This frame closes the front of a stage light's head and carries its moving lens barrel. Datum: the lens axis and the frame's front face; z runs back, y up.

- The barrel, 168 mm across, slides through. A 206 mm ring on its nose stops against the front face.
- Two 8 mm rods at x ±80.1, y -46.3 run in bushes 10 mm across and 8 long. Clips on the rods must stop at z 9.
- A cross shaft at y -91, z 22 runs in two 10 mm bushes, flanges inward at x ±61.5.
- A rack, 8 mm wide, passes at x -54, between y -79 and the barrel.
- Side beams butt at z 20, with screw ports at x ±93.5, y ±22.
- A steel deck is screwed on at x ±60, y -115.
- Covers of 105 mm radius, with flanks at x ±73 down to y -123, begin at z 10.6; their tongues reach 4.6 mm forward, 3.3 mm inside the skin.

The bushes share 170 N sideways; the stops take 222 N. 3,000 a year.

So many seats have to agree with one another that I put them in one piece. At this volume a die casting in A380 pays, powder-coated with the seats masked.

The front wall is 3 mm thick, with a 175 mm opening that leaves the barrel 3.5 mm a side, but only 1.5 mm at the two rod bosses, which stand 2 mm into it. A drafted rim, 10 mm deep, follows the covers' outline and lies over their tongues. Only at the sides does it grow into ears, back to z 20, where the beams butt. Their four screws sit in deep counterbores, with 4 mm of metal under the heads.

The rod bushes need more length than the wall gives, so 14 mm bosses run back to z 9. Their ends are also the stops for the clips. Two lugs behind the wall carry the cross shaft. The rod seats are cored small; they and the shaft's are drilled and then reamed to 10 H7 after casting, since draft or a drill's oversize would spoil a press fit.

A notch in the lower edge of the main opening lets the rack through.

The part in FreeCAD (millimetres):

```python
"""Front frame. Here z counts from 38 mm in front of its front face, so the brief's z 0 is z 38."""

import FreeCAD as App
import Part
from FreeCAD import Vector
from math import copysign, cos, radians, tan

body_r, flank_x, deck_y = 105, 73, -123
frame_z = 38
rim_z = 48
ear_z = 58
frame_wall = 3
frame_bore = 87.5
beam_h = 29
port_x, port_y = 93.5, 22
rod_r = 92.5
rod_z = 47
rods = [(s * rod_r * cos(radians(30)), -rod_r / 2) for s in (1, -1)]
shaft_y = -91
shaft_z = 60
rack_x = -54
bush_x = 61.5
front_screw = (60, -115)


def grid(w, h):
    return [(sx * w / 2, sy * h / 2) for sx in (1, -1) for sy in (1, -1)]


def mirrored(half):
    return half + [(-x, y) for x, y in half[::-1] if x]


def at(points, body):
    """Copies of a body at the given (x, y) points."""
    return [body.translated(Vector(x, y, 0)) for x, y in points]


def prism(points, direction):
    """A straight body over a closed polygon."""
    return Part.Face(Part.makePolygon(points + points[:1])).extrude(direction)


def post(d, z0, z1, taper=0.0):
    """A round post, d across at z0, that narrows toward z1."""
    h = abs(z1 - z0)
    base, axis = Vector(0, 0, z0), Vector(0, 0, copysign(1, z1 - z0))
    if taper:
        return Part.makeCone(d / 2, d / 2 - h * tan(radians(taper)), h, base, axis)
    return Part.makeCylinder(d / 2, h, base, axis)


def rectangle(w, h, r, centre):
    """A level rectangle about its centre, with corners of radius r."""
    signs = [(1, 1), (-1, 1), (-1, -1), (1, -1)]
    if not r:
        corners = [centre + Vector(sx * w / 2, sy * h / 2, 0) for sx, sy in signs]
        return Part.makePolygon(corners + corners[:1])
    arcs = []
    for i, (sx, sy) in enumerate(signs):
        middle = centre + Vector(sx * (w / 2 - r), sy * (h / 2 - r), 0)
        arcs.append(Part.makeCircle(r, middle, Vector(0, 0, 1), 90 * i, 90 * i + 90))
    edges = []
    for arc, following in zip(arcs, arcs[1:] + arcs[:1]):
        edges += [arc, Part.makeLine(arc.Vertexes[-1].Point, following.Vertexes[0].Point)]
    return Part.Wire(edges)


def slab(x0, x1, y0, y1, z0, z1, taper=0.0, r=0.0):
    """A block of the given size at z0 that narrows toward z1."""
    x, y = (x0 + x1) / 2, (y0 + y1) / 2
    w, h = abs(x1 - x0), abs(y1 - y0)
    inset = (z1 - z0) * tan(radians(taper))
    start = rectangle(w, h, r, Vector(x, y, z0))
    end = rectangle(w - 2 * inset, h - 2 * inset, r - inset if r else 0, Vector(x, y, z1))
    return Part.makeLoft([start, end], True, True)


def keyhole(inset, bottom, z0, z1, taper, r=0.0):
    """The housing's shape: the round body over the square control bay."""
    x0 = flank_x - inset
    x1 = x0 - abs(z1 - z0) * tan(radians(taper))
    body = post(2 * (body_r - inset), z0, z1, taper)
    bay = prism(
        [Vector(-x0, 0, z0), Vector(x0, 0, z0), Vector(x1, 0, z1), Vector(-x1, 0, z1)],
        Vector(0, bottom, 0),
    )
    if r:
        body = body.makeFillet(r, [e for e in body.Edges if abs(e.CenterOfMass.z - z1) < 0.01])
        bay = bay.makeFillet(
            r, [e for e in bay.Edges if abs(e.CenterOfMass.z - z1) < 0.01 and e.BoundBox.YLength > 1]
        )
    return body.fuse(bay)


PORTS = grid(2 * port_x, 2 * port_y)


def ear_outline():
    """The frame's side ears, with their blends into the rim, drawn out across the head."""
    half = [(41, 30), (41, rim_z - 0.1), (beam_h + 0.4, rim_z + 0.2), (beam_h, ear_z)]
    ears = prism([Vector(-120, y, z) for y, z in mirrored(half)], Vector(240, 0, 0))
    blends = [e for e in ears.Edges if e.BoundBox.XLength > 1 and rim_z < e.CenterOfMass.z < ear_z - 1]
    return ears.makeFillet(9, blends)


FRONT_SCREWS = [(s * front_screw[0], front_screw[1]) for s in (1, -1)]
drilled = True

inner_z = frame_z + frame_wall
frame = (
    keyhole(0, deck_y, rim_z, frame_z, 1.5, r=2)
    .fuse(post(2 * body_r, rim_z, ear_z, 1.5).common(ear_outline()))
    .cut(keyhole(frame_wall - 0.6, deck_y - 5, ear_z, inner_z, 2.5))
)
for x, y in PORTS:
    pad = slab(copysign(port_x, x), copysign(103.5, x), y - 6, y + 6, inner_z, ear_z, 2)
    frame = frame.fuse(pad.common(post(2 * body_r - 2, 0, 99)))
frame = (
    frame.fuse(at(PORTS, post(12.6, inner_z, ear_z, 2)))
    .cut(at(PORTS, post(8.6, frame_z, ear_z - 4, 1.5)))
    .cut(at(PORTS, post(4.2, ear_z - 4, ear_z, 2)))
)
for s in (1, -1):  # bearing lugs of the focus shaft
    frame = frame.fuse(
        slab(s * (bush_x - 0.2), s * (bush_x + 5.9), shaft_y - 9, shaft_y + 9, inner_z, shaft_z + 9, 1, 1.5)
    )
frame = frame.cut(post(2 * frame_bore, frame_z, ear_z, -2))
# seats of the guide bushes
for z in (frame_z, rod_z):
    frame = frame.fuse(at(rods, post(14, inner_z, z, 2)))
for z in (frame_z, rod_z):
    frame = frame.cut(at(rods, post(8.8, inner_z, z, -2)))
frame = frame.cut(slab(rack_x - 5, rack_x + 5, -80.5, -60, frame_z, inner_z, -2, 1.5))
frame = frame.cut(at(FRONT_SCREWS, post(4.6, frame_z, inner_z, -2)))
if drilled:
    frame = frame.cut(at(rods, post(10, frame_z, rod_z)))
    frame = frame.cut(Part.makeCylinder(5, 140, Vector(-70, shaft_y, shaft_z), Vector(1, 0, 0)))

result = frame.removeSplitter()
Part.show(result)
```
